This is the outer body of a tabletop gas wok burner, and it carries everything else. Heights are from its bottom edge, other distances from its centre. A heat shield lies on insulating tape on its rim, 134 mm up, held by eight M3 screws, 90 mm either side of each side's middle and 147.5 mm out. The wok support presses through it with 200 N, shared by four points 155 mm to the sides and 108 mm to front and rear; its three tongues, 12 × 4 mm, dip 3 mm below the rim, 149 mm out at front, left and right. The gas valve sits behind the front, 80 mm right and 83 mm up, with an 8 mm spindle between two M4 screws 35 mm apart. The gas inlet, 16 mm round with flats 12.4 mm apart, crosses the rear 95 mm to the same side, 66 mm up. A plate 50 mm square and 3 mm thick, with the same hole, is welded inside the wall there. A data plate is centred on the rear 62 mm to the other side, 85 mm up, on four 3 mm rivets 76 mm apart across and 42 mm apart in height. The valve's 58 mm knob points right at off, up at full flame and left at low flame. The burner rests on four brackets welded to the walls' middles, 49 mm up, and the feet are screwed to four more, welded into the corners. The burner draws 2 l/s of air from below. Hands lift the body; it sees rain and 130 °C. Make 4,000 a year, at most 370 mm wide, without large press tools.

At 4,000 a year without large tools, I punch the body flat in 1 mm DC01, fold its flanges, roll the corners to 40 mm radius and weld one seam at the rear. Heat-resisting powder goes on after welding. The walls lean in 2.5 degrees, from 330 mm at the foot to 318 mm at the rim.

Inward flanges carry the shield. Each support point takes 50 N, 3.4 mm from the wall's middle: 50 × 3.4 / (12 × 1² / 6) = 85 MPa if only 12 mm of flange works. Reliefs end the flanges before the corners. Slots of 26 × 8 mm clear the tongues, and the screw holes take clinch nuts.

Arches 248 mm wide and 30 mm high, front and rear, let in the air: 2 l/s through 14,000 mm² is under 0.2 m/s. Their tops are hemmed over 160 mm, where the fingers go. A seat pressed out 3 mm gives the valve a flat face, and the inlet's hole has matching flats. So has the 3 mm plate behind it, which takes the spanner's torque, so the inlet can't turn.

The part in CadQuery (millimetres):

```python
"""Housing. z = 0 is the table, 7 mm below the bottom edge; the front faces -Y."""

import cadquery as cq
from math import cos, radians, sin, tan

WIDTH = 330
BASE_Z, RIM_Z = 7, 141
LEAN = 2.5
CORNER_R = 40
SHEET = 1
FLANGE_BEND = 2  # inside radius; the lip stops at the rolled corners
FLANGE_HALF, FLANGE_IN = 115, 142  # under the shield
RELIEF_W, RELIEF_DEEP = 2, 4.5  # bend reliefs at the flanges' ends
SEAM = 0.3  # the gap that the rear wall's butt weld fills
ARCH_HALF, ARCH_H, ARCH_R, ARCH_SLOPE = 124, 30, 16, 10
HEM_HALF, HEM_L, HEM_BEND = 80, 6, 0.5  # the arches are hemmed where the hands lift
SLOT_L, SLOT_W, SLOT_AT = 26, 8, 149
LUG_SIDES = (0, 90, 270)  # front, right and left
DECK_SCREW_X, DECK_SCREW_AT = 90, 147.5
KNOB_X, KNOB_UP = 80, 83
SEAT_D, SEAT_H = 58, 3  # behind the knob
SPINDLE_HOLE = 12
DIAL_R, DOT_D, DOT_DEEP = 37, 3, 0.5
DIAL_DOTS = (0, 90, 180)  # off, full flame, low flame
DASH_TURNS, DASH, DASH_DEEP = range(105, 166, 12), (6, 1.5), 0.2  # the arc between them is dashed
INLET_X, INLET_UP, INLET_PLAY = -95, 66, 0.4  # seen from the rear
LABEL_X = 62
LABEL_UP = 85
LABEL_PITCH = (76, 42)
RIVET_HOLE = 3.3
M3, M4 = 3, 4
CLEAR = {M3: 3.4, M4: 4.5}
CLINCH_HOLE = {M3: 4.2, M4: 5.4}
KEY_D = 16
KEY_AF = 12.4
VALVE_SCREWS = 35
SIDES = (0, 90, 180, 270)
FRONT = cq.Plane((0, -WIDTH / 2, BASE_Z), (1, 0, 0), (0, -cos(radians(LEAN)), sin(radians(LEAN))))
REAR = cq.Plane(cq.Location((0, 0, 0), (0, 0, 1), 180) * FRONT.location)


def slope(angle):
    return tan(radians(angle))


def on_wall(z, depth):
    """The point (y, z) that lies so deep behind the face of the front wall."""
    return -WIDTH / 2 + (z - BASE_Z) * slope(LEAN) + depth / cos(radians(LEAN)), z


def tapered_block(half, radius, z0, z1, lean=LEAN):
    return (
        cq.Workplane("XY", origin=(0, 0, z0))
        .rect(2 * half, 2 * half)
        .extrude(z1 - z0, taper=lean)
        .edges("not(<Z or >Z)")
        .fillet(radius)
    )


def arch():
    top = ARCH_HALF - ARCH_H * slope(ARCH_SLOPE)
    return (
        cq.Workplane("XY", origin=(0, 0, -2 * SHEET))
        .polyline([
            (-ARCH_HALF, -2 * SHEET), (ARCH_HALF, -2 * SHEET), (ARCH_HALF, 0),
            (top, ARCH_H), (-top, ARCH_H), (-ARCH_HALF, 0),
        ])
        .close()
        .extrude(4 * SHEET)
        .edges("|Z and >Y")
        .fillet(ARCH_R)
    )


def hem():
    """Folds inward from the top of each arch."""
    outer = HEM_BEND + SHEET
    return (
        cq.Workplane("YZ", origin=(-HEM_HALF, 0, 0))
        .moveTo(ARCH_H, 0)
        .threePointArc((ARCH_H - outer, -outer), (ARCH_H, -2 * outer))
        .line(HEM_L, 0)
        .line(0, SHEET)
        .line(-HEM_L, 0)
        .threePointArc((ARCH_H - HEM_BEND, -outer), (ARCH_H, -SHEET))
        .close()
        .extrude(2 * HEM_HALF)
    )


def key_section(workplane, depth, play=0):
    key = workplane.circle((KEY_D + play) / 2).extrude(depth)
    return key.intersect(workplane.rect(2 * KEY_D, KEY_AF + play).extrude(depth))


root = RIM_Z - RELIEF_DEEP
outer_bend, inner_bend = on_wall(RIM_Z, 0), on_wall(RIM_Z - SHEET, SHEET)
flange = (
    cq.Workplane("YZ", origin=(-FLANGE_HALF, 0, 0))
    .polyline([
        on_wall(root - SHEET, 0), outer_bend, (-FLANGE_IN, RIM_Z),
        (-FLANGE_IN, RIM_Z - SHEET), inner_bend, on_wall(root - SHEET, SHEET),
    ])
    .close()
    .extrude(2 * FLANGE_HALF)
    .edges(cq.selectors.NearestToPointSelector((0, *outer_bend)))
    .fillet(FLANGE_BEND + SHEET)
    .edges(cq.selectors.NearestToPointSelector((0, *inner_bend)))
    .fillet(FLANGE_BEND)
)

housing = tapered_block(WIDTH / 2, CORNER_R, BASE_Z, RIM_Z).cut(
    tapered_block(-on_wall(BASE_Z, SHEET)[0], CORNER_R - SHEET, BASE_Z, RIM_Z)
)
relief = cq.Workplane("XY", origin=(0, 0, root)).box(
    2 * (FLANGE_HALF + RELIEF_W), WIDTH, RELIEF_DEEP, centered=(True, True, False)
)
for side in SIDES[:2]:
    housing = housing.cut(relief.rotate((0, 0, 0), (0, 0, 1), side))
for side in SIDES:
    housing = housing.union(flange.rotate((0, 0, 0), (0, 0, 1), side))
opening, fold = arch().val(), hem().val()
for wall in (FRONT, REAR):
    housing = housing.cut(cq.Workplane(obj=opening.moved(wall.location)))
    housing = housing.union(cq.Workplane(obj=fold.moved(wall.location)))
housing = housing.cut(
    cq.Workplane("XY", origin=(0, WIDTH / 2, 0)).box(SEAM, WIDTH, 2 * RIM_Z, centered=(True, True, False))
)

# Flanges: slots for the support's lugs, holes for the shield's nuts
for side in SIDES:
    deck = cq.Workplane("XY", origin=(0, 0, RIM_Z)).transformed(rotate=(0, 0, side))
    housing = housing.cut(
        deck.pushPoints([(x, -DECK_SCREW_AT) for x in (-DECK_SCREW_X, DECK_SCREW_X)])
        .circle(CLINCH_HOLE[M3] / 2)
        .extrude(-2 * SHEET)
    )
    if side in LUG_SIDES:
        housing = housing.cut(deck.center(0, -SLOT_AT).slot2D(SLOT_L, SLOT_W).extrude(-2 * SHEET))

# Knob seat and dial
dial = cq.Plane(FRONT.location * cq.Location((KNOB_X, KNOB_UP, 0)))
seat = cq.Solid.makeCone(SEAT_D / 2 + SEAT_H, SEAT_D / 2, SEAT_H)
hollow = seat.moved(cq.Location((0, 0, -SHEET)))
housing = housing.union(cq.Workplane(obj=seat.moved(dial.location)))
housing = housing.cut(cq.Workplane(obj=hollow.moved(dial.location)))
housing = housing.cut(cq.Workplane(dial).circle(SPINDLE_HOLE / 2).extrude(SEAT_H))
housing = housing.cut(
    cq.Workplane(dial)
    .pushPoints([(-VALVE_SCREWS / 2, 0), (VALVE_SCREWS / 2, 0)])
    .circle(CLEAR[M4] / 2)
    .extrude(SEAT_H)
)
dots = [(DIAL_R * cos(radians(turn)), DIAL_R * sin(radians(turn))) for turn in DIAL_DOTS]
housing = housing.union(cq.Workplane(dial).pushPoints(dots).circle(DOT_D / 2).extrude(-(SHEET + DOT_DEEP)))
housing = housing.cut(cq.Workplane(dial).pushPoints(dots).circle(DOT_D / 2).extrude(-DOT_DEEP))
housing = housing.cut(
    cq.Workplane(dial)
    .polarArray(DIAL_R, DASH_TURNS[0], DASH_TURNS[-1] - DASH_TURNS[0], len(DASH_TURNS))
    .rect(DASH[1], DASH[0])
    .extrude(-DASH_DEEP)
)

# Rear: inlet and data plate
housing = housing.cut(key_section(cq.Workplane(REAR).center(INLET_X, INLET_UP), -2 * SHEET, INLET_PLAY))
housing = housing.cut(
    cq.Workplane(REAR)
    .center(LABEL_X, LABEL_UP)
    .rarray(*LABEL_PITCH, 2, 2)
    .circle(RIVET_HOLE / 2)
    .extrude(-2 * SHEET)
)

result = housing
```
